A battery rides on the roof of this quadcopter's body, and the roof is the piece to design.

- It lies on eight posts and is held by M3 screws from above. From the middle of the body, with y rearward, they stand at (±13.2, -66.5), (±13.4, ±29.5) and (±11.7, 83) mm.
- The battery presses down with up to 60 N, spread over about 135 mm of length. It lies on a 2 mm rubber pad, a separate piece glued to the roof and notched round the four middle screws, so that their 1.65 mm high heads stay clear of the battery.
- Below the front end a camera pivots at y = -60, 12.5 mm under the roof. Its lens is 14.6 mm across and its front rim lies 13.1 mm ahead of the pivot. It must tilt 35 degrees up.
- Propellers turn on both sides, so nothing may reach more than 22 mm from the middle line.
- Keep it light and cheap, for dry outdoor use. We need 3,000 a year.

The roof is a beam over four pairs of posts, and its longest span is the 59 mm between the middle pairs. About 60 x 59 / 135 = 26 N falls there, a moment of 26 x 59 / 8 = 190 N mm.

I rout it from 2 mm phenolic laminate, 36 mm wide. Four six-sided windows, 20 mm wide, take out weight and leave two 8 mm strips. Their stress is 190 / (16 x 2² / 6) = 18 MPa, small for a sheet that breaks at 100 MPa or more. The windows are placed so that solid bars cross the plate at the middle posts, where the screws need material.

At 35 degrees the lens rim rises 13.1 sin 35° + 7.3 cos 35° = 13.5 mm above the pivot, 1 mm past the plate's underside. The front edge is therefore notched between two round ears for the front screws. The tail is split by a 10 mm slot. Window corners have a 5 mm radius, easy for the cutter.

The part in build123d (millimetres):

```python
"""Top plate."""

from build123d import *

M3_HOLE = 3.2
ROTORS = {
    "front left": (1, -1, 1, 89.5, 39),
    "front right": (-1, -1, -1, 88, 33),
    "rear right": (-1, 1, 1, 27, 48),
    "rear left": (1, 1, -1, 31, 60),
}
CORNERS = [rotor[:2] for rotor in ROTORS.values()]
PLATE_T = 2
INSIDE_R = 1.6
FRONT_POST = (13.2, -66.5)
MID_POST = (13.4, 29.5)
REAR_POST = (11.7, 83)
BODY_W = 36
TOP_NOTCH_Y = -60.5
TOP_TAIL = [(18, 74, 30), (17.2, 86.5, 4), (12, 90.3, 3), (5, 83, 4), (5, 75.5, INSIDE_R)]
WINDOW_W, WINDOW_POINT, WINDOW_R = 20, 6.5, 5
WINDOWS = [(-44.5, 22.5), (-15, 22.5), (14.5, 22.5), (51, 31)]  # y, length between the points


def fourfold(x, y):
    return [(sx * x, sy * y) for sx, sy in CORNERS]


def both_sides(x, y):
    return [(x, y), (-x, y)]


MID_POSTS = fourfold(*MID_POST)
END_POSTS = both_sides(*FRONT_POST) + both_sides(*REAR_POST)


def rounded_outline(corners):
    """A polygon through (x, y, corner radius)."""
    with BuildSketch(mode=Mode.PRIVATE) as outline:
        with BuildLine():
            Polyline([corner[:2] for corner in corners], close=True)
        make_face()
        for x, y, radius in corners:
            if radius:
                fillet(outline.vertices().sort_by_distance((x, y, 0))[0], radius)
    return outline.sketch_local


def mirrored_in_x(half):
    return half + [(-x, y, radius) for x, y, radius in reversed(half)]


def nose_outline(notch_y, back_y):
    """Two round ears for the front posts, with a notch for the lens between them."""
    x, y = FRONT_POST
    ear_r = BODY_W / 2 - x
    with BuildSketch(mode=Mode.PRIVATE) as nose:
        with BuildLine():
            Polyline((-BODY_W / 2, y), (-BODY_W / 2, back_y), (BODY_W / 2, back_y), (BODY_W / 2, y))
            for side in (1, -1):
                ThreePointArc((side * BODY_W / 2, y), (side * x, y - ear_r), (side * (x - ear_r), y))
            ThreePointArc((x - ear_r, y), (0, notch_y), (ear_r - x, y))
        make_face()
    return nose.sketch_local


def window_corners(y, length):
    side = length / 2 - WINDOW_POINT
    corners = [(0, -length / 2), (WINDOW_W / 2, -side), (WINDOW_W / 2, side), (0, length / 2), (-WINDOW_W / 2, side), (-WINDOW_W / 2, -side)]
    return [(a, y + b, WINDOW_R) for a, b in corners]


with BuildPart() as plate:
    with BuildSketch():
        add(nose_outline(TOP_NOTCH_Y, 0))
        add(rounded_outline(mirrored_in_x([(BODY_W / 2, 0, 0)] + TOP_TAIL)))
        for window in WINDOWS:
            add(rounded_outline(window_corners(*window)), mode=Mode.SUBTRACT)
    extrude(amount=PLATE_T)
    with Locations(*MID_POSTS, *END_POSTS):
        Hole(M3_HOLE / 2)

result = plate.part
```
